- Where it goes: under the floor of a moulded battery lid, whose raised middle is a carrying handle.
- What it does: closes the opening that the mould's core leaves in that floor beneath the handle, so that rain stays out of the battery.
- Opening, from the lid's datum with the nose toward -y: y from -92 to 62 mm. It is 26.4 mm wide over most of its length and about 36 at the front.
- Ends of the opening: a bulkhead 1.5 mm thick closes the handle's hollow at each end, from 0.75 to 2.25 mm beyond the opening. Its foot is flush with the floor's underside. Past it the lid is hollow again and open to the battery.
- Close by, a push button with an M16 thread comes down through the 2.5 mm floor at (23, 55). Its nut, 19 mm across flats, tightens against this part.
- Gloved fingers reach under the handle and may press on it.
- 200 a year.

The part is a patch that mustn't flex under a finger or creep under a nut. I cut it from 1.5 mm 5052 sheet, which stands weather well, and anodise it. A plastic patch would need more thickness and would slowly relax under the nut.

It is bonded from below, so its size is the opening plus a glue land. At 163 x 46 mm it reaches 4.5 mm past the opening at each end, and overlaps the floor by 9.8 mm along most of the sides and about 5 mm at the wide front. Between the sides, the ends have only the bulkhead's 1.5 mm foot to hold the glue and keep rain out. The bead there must run unbroken and be thick enough to squeeze up on both sides of the foot; the plate goes 2.25 mm past it, which leaves room for that. Corners are R3.

The button stands at the plate's edge, so a round ear, 24 mm across, grows out there. The nut measures 22 mm over its corners and so sits wholly on metal, and the clamped plate stiffens the plastic round the button. The hole is 16.4 mm for the M16 thread.

The part in FreeCAD (millimetres):

```python
"""Well plate. Closes the lid's floor under the handle."""

import FreeCAD as App
import Part
from FreeCAD import Vector

GRIP_Y = (-92, 62)
BULKHEAD = 1.5
WELL_PLATE = (46, 1.5)
BUTTON_AT, BUTTON = (23, 55), (16, 18, 1.5, 16)  # button: thread, bezel, its height, depth

width, thickness = WELL_PLATE
length = GRIP_Y[1] - GRIP_Y[0] + 6 * BULKHEAD
plate = Part.makeBox(width, length, thickness, Vector(-width / 2, sum(GRIP_Y) / 2 - length / 2, 0))
plate = plate.makeFillet(3, [e for e in plate.Edges if e.BoundBox.ZLength > thickness / 2])

button_at = Vector(*BUTTON_AT, 0)
boss = Part.makeCylinder(12, thickness, button_at)
boss.rotate(button_at, Vector(0, 0, 1), 180)  # seam inside the plate
plate = plate.fuse(boss).removeSplitter()
plate = plate.cut(Part.makeCylinder(BUTTON[0] / 2 + 0.2, thickness + 2, button_at - Vector(0, 0, 1)))

result = plate
Part.show(result)
```
